- Job: cushion a hand without fingers inside a hard prosthesis shell, and keep the shell off the skin.
- Datum: the knuckle line, with X toward the wrist. The hand's domed end lies at X = 24 mm. The hand is about 73 x 53 mm at X = 60 and 55 x 33 mm at X = 126.
- The shell leaves 2.1 mm round the hand. The thumb leaves the hand at X = 76.
- The shell is fixed by four M2.5 screws: in the palm at X = 46, 13 mm either side of the middle; in the back at X = 75, 18 mm toward the thumb and 12 mm away from it. Their nuts are 6 mm across and 2 mm long, with perforated flanges 16 x 0.6 mm. The shell can be hollowed locally for them.
- A 20 mm strap closes round the wrist from X = 104.
- Sweat, washing, -17 to 48 °C; ISO 10993.
- 200 a year, each to its wearer's scan. No steel moulds.

Every liner differs, so it must come from a mould that costs little. I press cold-curing silicone between printed shells round a model of the hand. Silicone stays soft in the cold, and the cured liner can be stretched off the model.

The wall is 2 mm, which leaves 0.1 mm to the shell. The front is closed over the end of the hand, and the rear runs to X = 125, so the strap bears on silicone and not on skin. The thumb passes through a 40 x 30 mm opening.

A 16 mm flange inside a 2 mm wall would leave little cushion. The four nuts therefore sit outside the full wall, in raised pads that drop into the shell's hollows, and the hand's side stays smooth. Silicone fills the holes in the flanges, so the nuts can't turn or pull out.

CAD program (FreeCAD, mm):

```python
"""Liner. It cushions the hand and closes round wrist and thumb."""

import math
import FreeCAD as App
import Part
from FreeCAD import Vector

CREST = 0.2
HAND_ROWS = [(20, -40, 39, -21, 27, (2.2, 2.4), 0), (60, -41, 41, -26, 36, (2.2, 2.4), 0), (76, -40, 40, -24, 34, (2.2, 2.3), 0), (96, -40, 36, -22, 30, (2.3, 2.3), 0), (126, -36, 28, -25, 17, (2.2, 2.2), 0)]
SOCKET_WALL = 2.2
LINER_T = 2
LINER_PLAY = 0.1
HAND_DOME = 22
LINER_SCREWS = [(46, 13, -1), (46, -13, -1), (75, 18, 1), (75, -12, 1)]
NUT_D, NUT_L, NUT_FLANGE, NUT_FLANGE_T, NUT_HOLE, NUT_HOLES = 6, 2, 16, 0.6, 3, 6
NUT_PAD = [(NUT_D / 2 + 0.5, 0), (NUT_FLANGE / 2 + 0.8, -0.6), (14, -6)]
PALM_HOLLOW = 1  # the flat flanges bridge the hollow of the palm, and stand so much further out there
THUMB, THUMB_L, THUMB_H, THUMB_FROM = 76, 40, 30, 18  # the opening for the wearer's thumb


def spline(points, start, end):
    """A smooth cubic through points at the parameters 0, 1, 2..., with the derivatives start and end at its ends."""
    last = len(points) - 1
    steps = [start, *(b - a for a, b in zip(points, points[1:])), end]
    bends = [(b - a) * 6 for a, b in zip(steps, steps[1:])]
    diagonal = [2.0] + [4.0] * (last - 1) + [2.0]
    for i in range(1, last + 1):
        bends[i] = bends[i] - bends[i - 1] * (1 / diagonal[i - 1])
        diagonal[i] -= 1 / diagonal[i - 1]
    bends[last] = bends[last] * (1 / diagonal[last])
    for i in range(last - 1, -1, -1):
        bends[i] = (bends[i] - bends[i + 1]) * (1 / diagonal[i])
    poles = [points[0], points[0] + start * (1 / 3)]
    poles += [points[i] - bends[i] * (1 / 6) for i in range(1, last)]
    poles += [points[last] - end * (1 / 3), points[last]]
    curve = Part.BSplineCurve()
    curve.buildFromPolesMultsKnots(poles, [4] + [1] * (last - 1) + [4], [float(k) for k in range(last + 1)], False, 3)
    return curve.toShape()


def section(x, y0, y1, z0, z1, n, mid, crest=0.0):
    """The outline across X at x: y0 to y1 wide at height mid, z0 to z1 high; n: 2 an ellipse, 3 full, (above, below); crest shifts the top along Y."""
    y, half, edges = (y0 + y1) / 2, (y1 - y0) / 2, []
    for high, power, shift in zip((z1 - mid, z0 - mid), n, (crest * half, 0)):
        turns = [k * math.pi / 400 for k in range(401)]
        rise = [abs(math.sin(t)) ** (2 / power) if 0 < k < 400 else 0 for k, t in enumerate(turns)]
        fine = [Vector(x, y + shift * r * r + half * math.copysign(abs(math.cos(t)) ** (2 / power), math.cos(t)), mid + high * r) for t, r in zip(turns, rise)]
        run = [0.0]
        for a, b in zip(fine, fine[1:]):
            run.append(run[-1] + (b - a).Length)
        points, i = [fine[0]], 0
        for k in range(1, 12):
            s = run[-1] * k / 12
            while run[i + 1] <= s:
                i += 1
            points.append(fine[i] + (fine[i + 1] - fine[i]) * ((s - run[i]) / (run[i + 1] - run[i])))
        points.append(fine[-1])
        way = Vector(0, 0, math.copysign(run[-1] / 12, high))
        edges.append(spline(points, way, way * -1))
    return Part.Wire(edges)


def closed_end(row, depth):
    """Rows that close an end with a dome over depth."""
    x, y0, y1, z0, z1, n, mid = row
    y, out = (y0 + y1) / 2, []
    for f in (0.12, 0.2, 0.3, 0.4, 0.5, 0.6, 0.7, 0.8, 0.87, 0.93, 0.97, 0.99, 1):
        out.append((x + depth * (1 - math.sqrt(1 - f * f)), y + (y0 - y) * f, y + (y1 - y) * f, mid + (z0 - mid) * f, mid + (z1 - mid) * f, n, mid))
    return out


def even(rows, count=22):
    """Rows at even steps, on curves that pass through the given ones and never overshoot them."""
    flat = [(*r[:5], *r[5], r[6]) for r in rows]
    steps = [math.hypot(b[0] - a[0], max(abs(v - u) for u, v in zip(a[1:5], b[1:5]))) for a, b in zip(flat, flat[1:])]
    rates = [[(v - u) / h for u, v in zip(a, b)] for a, b, h in zip(flat, flat[1:], steps)]
    slopes = [rates[0], *([2 * p * q / (p + q) if p * q > 0 else 0 for p, q in zip(a, b)] for a, b in zip(rates, rates[1:])), rates[-1]]
    out = []
    for i in range(count):
        s, k = i * sum(steps) / (count - 1), 0
        while k < len(steps) - 1 and s > steps[k]:
            s, k = s - steps[k], k + 1
        t, h = s / steps[k], steps[k]
        r = [(1 + 2 * t) * (1 - t) ** 2 * a + t * (1 - t) ** 2 * h * p + t * t * (3 - 2 * t) * b + t * t * (t - 1) * h * q for a, b, p, q in zip(flat[k], flat[k + 1], slopes[k], slopes[k + 1])]
        out.append((*r[:5], (r[5], r[6]), r[7]))
    return out


def laid(rows, wall, dome):
    """The sections of the room that lies wall inside a body, domed at its start, and runs out past its open end."""
    near = [(rows[max(k - 1, 0)], rows[min(k + 1, len(rows) - 1)]) for k in range(len(rows))]
    rows = [(r[0], *(r[i] + wall * math.hypot(1, (b[i] - a[i]) / (b[0] - a[0])) * (1 if i % 2 else -1) for i in range(1, 5)), *r[5:]) for r, (a, b) in zip(rows, near)]
    first, last = rows[0], rows[-1]
    first = (first[0] + wall, *first[1:])
    last = (last[0] + min(wall, 1), *last[1:])
    return even(closed_end(first, max(dome - wall, 1)) + rows[1:-1] + [last])


def make_liner_nut():
    """It is primed, and the silicone runs through the holes of its flange, so that it can't turn or pull out; its thread is plugged in the mould."""
    base = Vector(0, 0, -NUT_L)
    nut = Part.makeCylinder(NUT_FLANGE / 2, NUT_FLANGE_T, base).fuse(Part.makeCylinder(NUT_D / 2, NUT_L, base)).removeSplitter()
    holes = []
    for k in range(NUT_HOLES):
        a = 2 * math.pi * k / NUT_HOLES
        r = (NUT_FLANGE + NUT_D) / 4
        holes.append(Part.makeCylinder(NUT_HOLE / 2, NUT_L + 2, Vector(r * math.cos(a), r * math.sin(a), -NUT_L - 1)))
    return nut.cut(holes)


def hand_body(wall):
    """A smooth solid along X through rows (x, y0, y1, z0, z1, n, mid)."""
    return Part.makeLoft([section(*r, CREST) for r in laid(HAND_ROWS, wall, HAND_DOME)], True, False, False, 8)


liner_outside = hand_body(SOCKET_WALL + LINER_PLAY)
liner_inside = hand_body(SOCKET_WALL + LINER_PLAY + LINER_T)  # the wearer's hand


def on_liner(x, y, side):
    """A frame on the liner's back (1) or palm (-1); Z points outward, X toward the wrist."""
    ray = Part.makeLine(Vector(x, y, 0), Vector(x, y, side * 100)).common(liner_outside)
    hit = max(ray.Vertexes, key=lambda v: side * v.Z)
    face = min(liner_outside.Faces, key=lambda f: f.distToShape(hit)[0])
    normal = face.normalAt(*face.Surface.parameter(hit.Point))
    if side * normal.z < 0:
        normal = normal * -1
    x_dir = Vector(0, side, 0).cross(normal)
    return App.Placement(hit.Point, App.Rotation(x_dir, normal.cross(x_dir), normal, "ZXY"))


def liner_seats():
    """Where the liner's nuts bear inside the socket."""
    return [on_liner(x, y, side) * App.Placement(Vector(0, 0, NUT_L + (PALM_HOLLOW if side < 0 else 0)), App.Rotation()) for x, y, side in LINER_SCREWS]


def nut_pad():
    """The silicone round a nut, flush with its face."""
    upper, lower = [Part.makeCone(r1, r0, z0 - z1, Vector(0, 0, z1)) for (r0, z0), (r1, z1) in zip(NUT_PAD, NUT_PAD[1:])]
    return upper.fuse(lower)


def thumb_opening():
    r = THUMB_H / 2
    x0, x1 = THUMB - (THUMB_L - THUMB_H) / 2, THUMB + (THUMB_L - THUMB_H) / 2
    y = THUMB_FROM
    outline = Part.Wire([
        Part.LineSegment(Vector(x0, y, -r), Vector(x1, y, -r)).toShape(),
        Part.Arc(Vector(x1, y, -r), Vector(x1 + r, y, 0), Vector(x1, y, r)).toShape(),
        Part.LineSegment(Vector(x1, y, r), Vector(x0, y, r)).toShape(),
        Part.Arc(Vector(x0, y, r), Vector(x0 - r, y, 0), Vector(x0, y, -r)).toShape(),
    ])
    return Part.Face(outline).extrude(Vector(0, 60 - y, 0))


def liner_shape(seats):
    """The liner before it is hollowed."""
    outside = liner_outside.multiFuse([nut_pad().transformed(seat.toMatrix()) for seat in seats])
    outside = outside.cut(thumb_opening())
    return outside.cut(Part.makeBox(10, 100, 100, Vector(HAND_ROWS[-1][0] - 1, -50, -50)))


seats = liner_seats()
liner = liner_shape(seats)
liner = liner.cut(liner_inside)
liner = liner.cut([make_liner_nut().transformed(seat.toMatrix()) for seat in seats])

result = liner
Part.show(result)
```
